Design the innermost drive shaft of the wrist. It takes 45 N m at peak, at up to 2950 rpm, from a motor behind the elbow to a mitre gear in the wrist.

All distances are from the motor's mounting face. A keyed coupling with a 20 bore holds the shaft from 60 to 96. From 99 to 1185 it runs inside a turning tube of 22 bore, with two steady bushes of 20.08 bore at 279 to 299 and 985 to 1005. The mitre gear, bore 20 with a 6 mm keyway, sits from 1266 to 1304 and must not creep toward the motor. Behind it come a 1 mm shim and a 6004 bearing (20 x 42 x 12) from 1305 to 1317, which locates the shaft. A cover closes the space at 1323.

The far end runs in gear oil. 200 needed a year.

Whirl is the danger with a shaft this thin. Held only at its ends, 20 mm of steel over 1.23 m whirls near 1600 rpm, below working speed. With the bushes the longest span is about 0.71 m and the limit rises to about 4900. So a plain solid shaft will do, 1259 long.

I saw it from C45 bar and grind it to one diameter, 20.012, all along. That is a light press in the bearing and 0.07 loose in the bushes. Both ends taper slightly, to lead into the hubs.

At 45 N m the shear is 29 MPa. Two 6 x 25 keyseats, 3.5 deep, carry the torque; the key's flank sees about 94 MPa. The shaft winds up by 2.5° at peak, which the wrist's reducer makes small.

Two circlip grooves locate the far end: one in front of the gear, one behind the bearing. Gear, shim and bearing are held between them.

CAD program (FreeCAD, mm):

```python
"""A6 shaft. z = 0 is its end in the coupling, 62 from the motor's mounting face; z points toward the mitre gear."""

import FreeCAD as App
import Part
from FreeCAD import Vector

FOREARM_L = 1025
BEARING_PRESS = 0.012


def turned(profile):
    """Revolves corners (radius, height) about Z."""
    points = [Vector(r, 0, z) for r, z in profile]
    face = Part.Face(Part.makePolygon(points + points[:1]))
    return face.revolve(Vector(0, 0, 0), Vector(0, 0, 1), 360)


KEY_L = 25
KEYS = {20: (6, 6, 3.5), 32: (10, 8, 5), 38: (10, 8, 5), 40: (12, 8, 5)}  # DIN 6885-1, by shaft: width, height, depth in the shaft
CIRCLIPS = {20: (1.2, 19, 1.3, 2.6, 4), 35: (1.5, 33, 1.6, 3.9, 5.6), 50: (2, 47, 2.15, 5.1, 6.9), 110: (4, 114, 4.15, -9, -10.4)}  # DIN 471 and 472: thickness, groove diameter and width, radial width, lugs


def key_seat(d, z, length=KEY_L):
    w, _, depth = KEYS[d]
    seat = Part.makeBox(depth + 1, w, length, Vector(d / 2 - depth, -w / 2, z - length / 2))
    corners = [e for e in seat.Edges if e.BoundBox.YLength < 0.01 and e.BoundBox.ZLength < 0.01]
    return seat.makeFillet(w / 2 - 0.1, corners)


def grooves(d, *starts):
    """Circlip grooves: diameter, from, to."""
    return [(CIRCLIPS[d][1], z, z + CIRCLIPS[d][2]) for z in starts]


BEARINGS = {"6004": (20, 42, 12), "6007": (35, 62, 14), "6010": (50, 80, 16), "6018": (90, 140, 24), "22212": (60, 110, 28)}  # bore, outside, width
ARM_BACK_X = -290
A6_MOTOR_X = ARM_BACK_X - 188
A6_APEX = -270
SLEEVE_FROM = 64
A6_BEARING_FROM = SLEEVE_FROM + 8
A6_BEARING_TO = A6_BEARING_FROM + BEARINGS["6004"][2]
A6_SHAFT_D = 20
MITRE_FRONT = 33
A6_SHAFT_X = A6_MOTOR_X + 62
A6_SHAFT_APEX = FOREARM_L + A6_APEX - A6_SHAFT_X
A6_SHAFT_L = A6_SHAFT_APEX + A6_BEARING_TO + 4
A6_SHAFT_GROOVES = grooves(A6_SHAFT_D, A6_SHAFT_APEX + MITRE_FRONT - CIRCLIPS[A6_SHAFT_D][2], A6_SHAFT_APEX + A6_BEARING_TO)
A6_SHAFT_KEYS = (17, A6_SHAFT_APEX + MITRE_FRONT + 16)

# The outside of a ground shaft. A taper leads in from both ends.
r = (A6_SHAFT_D + BEARING_PRESS) / 2
profile = [(0, 0), (r - 0.3, 0), (r, 1.5)]
for d, z0, z1 in A6_SHAFT_GROOVES:
    profile += [(r, z0), (d / 2, z0), (d / 2, z1), (r, z1)]
profile += [(r, A6_SHAFT_L - 1.5), (r - 0.3, A6_SHAFT_L), (0, A6_SHAFT_L)]

piece = turned(profile)
for z in A6_SHAFT_KEYS:
    piece = piece.cut(key_seat(A6_SHAFT_D, z))

result = piece
Part.show(result)
```
